- Hangs under each side of a linear axis's table and carries two guide rollers. One part serves both sides; 800 a year.
- Datum: middle of the top face, which lies under the 180 mm long table.
- Table: M8 screws at ±67.5 mm along the travel, 6 mm dowels at ±22.5 mm.
- Roller pins: at ±50 mm, upright, 14 mm shank, head 18 × 3.5 mm. A 4 mm bar must reach their cross holes, 9.25 mm down, from outside and swing 45° each way.
- Rollers: mid-plane 44 mm down. Each takes 600 N sideways and 500 N vertically.
- Pin nuts are tightened to 12 N·m.
- Below: a striker on two M8 screws at ±18 mm, taking 1,500 N along the travel; and a cover with a T-rib (neck 3, head 7 mm) 16 mm outward and M4 screws at ±32 mm.
- Ends: a cap on one M6 screw, 9.25 mm down, with an 8.6 mm peg 14.7 mm inward and 24.25 mm down that keeps it from turning.
- A belt anchor under the same table begins 23.5 mm inward of the middle, and a fixed rail passes 34 mm down on the inner side.

Rib groove, side slots and hollow all run lengthwise, so the leg is an extrusion, 45 × 32 mm in 6063-T6, sawn to 180 mm. That leaves 1 mm to the anchor beside it and 2 mm to the rail below.

Each pin hole is 14 mm, with a 19 × 4 mm counterbore that sinks the head so the table lies flat. Below it 28 mm of height guides the shank against tilting. The head bears on a ring from 14 to 18 mm, about 100 mm². At 12 N·m the nut pulls roughly 7.5 kN, or 75 MPa, which this alloy takes.

A 26 × 5 mm window through the outer slot's floor lets the bar reach each pin and swing 45° each way. The window ends 3.2 mm from the pin's axis, because at 45° the bar's edge leaves the pin hole 3.3 mm from it; a window that ended at 3.5 mm would stop the bar at 43°. It goes no deeper, since only 0.7 mm is left between it and the core hole. The central core hole is tapped M6 at both ends for the caps. Pin and dowel holes are reamed in one set-up, so the rollers stand true to the table. All holes lie in pairs about the middle of the length, so one part, turned round, serves either side.

CAD program (CadQuery, mm):

```python
"""Carriage leg."""

import cadquery as cq

GRID = 45
THIN = 18.5  # the flat profiles of the series
SLOT_W, SLOT_LIP, SLOT_DEPTH = 8, 4.5, 12.5
CHAMBER_W, CHAMBER_DEPTH = 14, 9.5
CORE_D = 5  # core hole: tap size of M6
DIE_R = 0.5  # corner radius of the side slots; the rib groove is drawn sharp
LEAD = 0.5  # lead-in chamfers
REAM_STOCK, REAM_ROOM = 0.2, 0.6  # a dowel's hole is drilled this much smaller and deeper, then reamed H7
TABLE_L = 4 * GRID
LEG_SCREW_X = 1.5 * GRID
LEG_H = 32
LEG_R = 1.5
LEG_TAP, CAP_TAP = 19, 15  # thread depths
LEG_VOID = (-15.25, -24.25, 10.5, 9)  # the hollow, which takes the caps' pegs: its middle, width and height
RIB_Y, RIB_NECK, RIB_HEAD, RIB_T, RIB_PLAY = 16, 3, 7, 2, 0.5  # the cover's T-rib in the leg
COVER_SCREW_X = 32
COVER_TAP = 11.5
TABLE_DOWEL, TABLE_DOWEL_DEPTH, DOWEL_X = (6, 12), 6.5, GRID / 2  # two locate each leg and the belt anchor under the table
ROLLER_X = 50
PIN_SEAT = (19, 4)
PIN_D = 14
TOMMY_WINDOW = (26, 5)
TOMMY_FLOOR = 3.2  # from the pin's axis: it clears a 4 mm bar at 45 degrees, and leaves 0.7 to the core hole
STRIKER_SCREW_X = 18
STRIKER_TAP = 18


def mirrored(half):
    """The whole of an outline that is symmetric about its second axis."""
    return half + [(-u, v) for u, v in reversed(half)]


def t_slot():
    """Slot 8 of the flat profiles, cut along the leg's outer side."""
    lip, wide = SLOT_W / 2, CHAMBER_W / 2
    points = mirrored([(lip, 2), (lip, -SLOT_LIP), (wide, -SLOT_LIP), (wide, -CHAMBER_DEPTH), (lip, -SLOT_DEPTH)])
    side = cq.Plane(origin=(-TABLE_L / 2, GRID / 2, -THIN / 2), xDir=(0, 0, -1), normal=(1, 0, 0))
    return cq.Workplane(side).polyline(points).close().extrude(TABLE_L).edges("|X").fillet(DIE_R)


def leg_profile():
    """Profile 45 x 32; +y is the outer side, z = 0 the top."""
    neck, head = (RIB_NECK + RIB_PLAY) / 2, (RIB_HEAD + RIB_PLAY) / 2
    groove = mirrored([(neck, -1), (neck, RIB_T), (head, RIB_T), (head, 2 * RIB_T + RIB_PLAY)])
    void_y, void_z, void_w, void_h = LEG_VOID
    slot = t_slot()
    core = cq.Workplane("YZ", origin=(-TABLE_L / 2, 0, -THIN / 2)).circle(CORE_D / 2).extrude(TABLE_L)
    void = cq.Workplane("XY", origin=(0, void_y, void_z)).box(TABLE_L, void_w, void_h).edges("|X").fillet(1.5)
    rib = cq.Workplane("YZ", origin=(-TABLE_L / 2, RIB_Y, -LEG_H)).polyline(groove).close().extrude(TABLE_L)
    return (
        cq.Workplane("XY", origin=(0, 0, -LEG_H / 2))
        .box(TABLE_L, GRID, LEG_H)
        .edges("|X")
        .fillet(LEG_R)
        .cut(slot)
        .cut(slot.mirror("XZ"))
        .cut(core)
        .cut(void)
        .cut(rib)
    )


def dowel_hole(d, depth):
    """A blind reamed hole under z = 0, with its lead-in."""
    r, pilot = d / 2, (d - REAM_STOCK) / 2
    return (
        cq.Workplane("XZ")
        .polyline([(0, 0), (r + LEAD, 0), (r, -LEAD), (r, -depth), (pilot, -depth), (pilot, -depth - REAM_ROOM), (0, -depth - REAM_ROOM)])
        .close()
        .revolve(360, (0, 0, 0), (0, 1, 0))
    )


seat = dowel_hole(TABLE_DOWEL[0], TABLE_DOWEL_DEPTH)
top = cq.Workplane("XY")
cover_side = cq.Workplane(cq.Plane(origin=(0, RIB_Y, -LEG_H), xDir=(1, 0, 0), normal=(0, 0, -1)))
striker_side = cq.Workplane(cq.Plane(origin=(0, 0, -LEG_H), xDir=(1, 0, 0), normal=(0, 0, -1)))

leg = leg_profile()
leg = leg.copyWorkplane(top).pushPoints([(-ROLLER_X, 0), (ROLLER_X, 0)]).cboreHole(PIN_D, *PIN_SEAT)

for d, depth in ((8, LEG_TAP), (6.8, LEG_TAP + 4)):
    leg = leg.copyWorkplane(top).pushPoints([(-LEG_SCREW_X, 0), (LEG_SCREW_X, 0)]).hole(d, depth)

for plane, x in (("YZ", TABLE_L / 2), ("ZY", -TABLE_L / 2)):
    end = cq.Workplane(plane, origin=(x, 0, -THIN / 2))
    leg = leg.copyWorkplane(end).pushPoints([(0, 0)]).hole(6, CAP_TAP)

for d, depth in ((4, COVER_TAP), (3.3, COVER_TAP + 1.5)):
    leg = leg.copyWorkplane(cover_side).pushPoints([(-COVER_SCREW_X, 0), (COVER_SCREW_X, 0)]).hole(d, depth)

for d, depth in ((8, STRIKER_TAP), (6.8, STRIKER_TAP + 4)):  # the striker fits either side
    leg = leg.copyWorkplane(striker_side).pushPoints([(-STRIKER_SCREW_X, 0), (STRIKER_SCREW_X, 0)]).hole(d, depth)

for x in (-DOWEL_X, DOWEL_X):
    leg = leg.cut(seat.translate((x, 0, 0)))

windows = (
    cq.Workplane("XZ", origin=(0, TOMMY_FLOOR, -THIN / 2))
    .pushPoints([(-ROLLER_X, 0), (ROLLER_X, 0)])
    .slot2D(*TOMMY_WINDOW)
    .extrude(-GRID / 2)
)

result = leg.cut(windows)
```
